In a robotic lawn mower, each wheel's gearmotor is held at the side wall of the body by this part, clamped between the wall and the axle housing. 20,000 are needed a year.

Positions are from the motor's axis, x upright, y fore and aft.
- Gearmotor: 42 mm across, 25 mm pilot, four M4 threads on a 35 mm circle at 0, 90, 180 and 270 degrees.
- Axle housing: foot 60 x 70 mm with 7 mm corners; two 3 mm pegs, 1.8 mm long, at (0, ±30.5).
- Four 3.9 mm screws pass from the housing into the wall at (±19, ±28).
- An O-ring of 46 x 2 mm seals on each face, round the axis.
- Peak motor torque is 9 N m. The motor weighs 0.65 kg and hangs from this part alone.
- The edges see rain and wet grass.

The part has to centre the motor, carry its torque and give two O-rings a smooth face. A flat blank does all three, so I stamp it from 2 mm stainless 304, which needs no coating at its cut edges, and tumble off the burrs.

The outline follows the housing's foot. The 25.1 mm centre hole locates the pilot, and 3.1 mm holes take the pegs. The screw holes are 4.5 mm, so they clamp and don't locate.

The O-rings touch between about 23 and 25 mm from the axis. The motor's holes end at 19.8 mm and the peg holes begin at 28.9 mm, so the track stays unbroken.

At 9 N m each motor screw passes 9 / (4 x 0.0175) = 129 N, which is 16 MPa on the edge of a hole 2 mm deep. The narrowest web, between pilot and motor holes, is 2.7 mm, more than the sheet's thickness, so it punches cleanly.

The part in CadQuery (millimetres):

```python
"""Motor plate."""

import cadquery as cq

M4_CLEAR = 4.5
DRIVE_PAD, DRIVE_BOLTS = (60, 70, 7), [(x, y) for x in (-19, 19) for y in (-28, 28)]
PLATE_T = 2
GEARBOX_PCD = 35
MOTOR_PILOT = 25
DOWEL_D, DOWELS = 3, [(0, -30.5), (0, 30.5)]

width, length, corner_r = DRIVE_PAD

result = (
    cq.Workplane("XY")
    .box(width, length, PLATE_T, centered=(True, True, False))
    .edges("|Z")
    .fillet(corner_r)
    .faces(">Z")
    .workplane(origin=(0, 0, 0))
    .hole(MOTOR_PILOT + 0.1)
    .pushPoints(DOWELS)
    .hole(DOWEL_D + 0.1)
    .pushPoints(DRIVE_BOLTS)
    .hole(M4_CLEAR)
    .polarArray(GEARBOX_PCD / 2, 0, 360, 4)
    .hole(M4_CLEAR)
)
```
